A plastics granulator of up to 800 kg is wheeled from press to press. Its rear castors sit under a 6 mm steel deck, just outside the ends of a cross tube. Design the piece on top of the deck that brings each castor's load into that tube.

Datum: the castor's centre.
- The castor plate is 56 wide, 130 long and 4 thick. Its M8 x 20 screws come from below, 38 apart across the machine and 108 along it, through 9 mm holes in the deck.
- The tube is 50 wide and lies under the deck. It ends 33 inboard of the datum.
- The deck is flat to 28 outboard, where its rim bends up. A wall's foot starts 140 inboard.
- Load: 2.6 kN with three castors on the floor, and 3.9 kN for a moment when a diagonal pair carries everything.
- One piece should serve left and right; 300 are needed a year.

The castor pushes up 33 mm beyond the end of the tube, so the deck there works as a short cantilever. At 3.9 kN the moment is 3,900 x 0.033 = 129 N·m. The tube that takes it is only 50 mm wide. Over that width the 6 mm deck alone would see 429 MPa, far past the 235 MPa at which S235 yields. A 10 mm pad takes the whole moment at 154 MPa, and at less as more of its own width helps.

The pad is a flat S235 plate, 138 x 140 x 10, laser-cut and welded on. It reaches 110 inboard and so covers 77 mm of the tube. Outboard it stops at 28, where the deck's bend begins. Its 140 mm covers the castor plate's length with 5 to spare at each end.

The pad is also the nut for the castor. The four M8 threads use its full 10 mm, and the 20 mm screws end flush with its top. They are drilled 6.8 and tapped after welding, in line with the deck's holes, so weld distortion can't shift them. The outline is symmetrical front to rear, so the same piece turned round fits the other side.

CAD program (OpenSCAD, mm):

```openscad
// Castor pad.

$fn = 96;
eps = 0.01;

DECK_THICK = 6;
PAD_THICK = 10;  // tapped plates spread each castor's load to the tubes
PAD_HALF = 70;
PAD_X = [-110, 28];
PAD_RADIUS = 5;
FIXED_HOLES = [for (x = [-19, 19], y = [-54, 54]) [x, y]];
HOLE_D = 8;  // M8 threads, drawn at full diameter; the blank is cut without them

module oblong(u0, u1, v0, v1, radius) {
    translate([u0 + radius, v0 + radius])
        offset(r = radius)
            square([u1 - u0 - 2 * radius, v1 - v0 - 2 * radius]);
}

module drill(places, d, depth) {
    for (p = places)
        translate([p[0], p[1], -eps])
            cylinder(d = d, h = depth + 2 * eps);
}

translate([0, 0, DECK_THICK])
    difference() {
        linear_extrude(PAD_THICK)
            oblong(PAD_X[0], PAD_X[1], -PAD_HALF, PAD_HALF, PAD_RADIUS);
        drill(FIXED_HOLES, HOLE_D, PAD_THICK);
    }
```
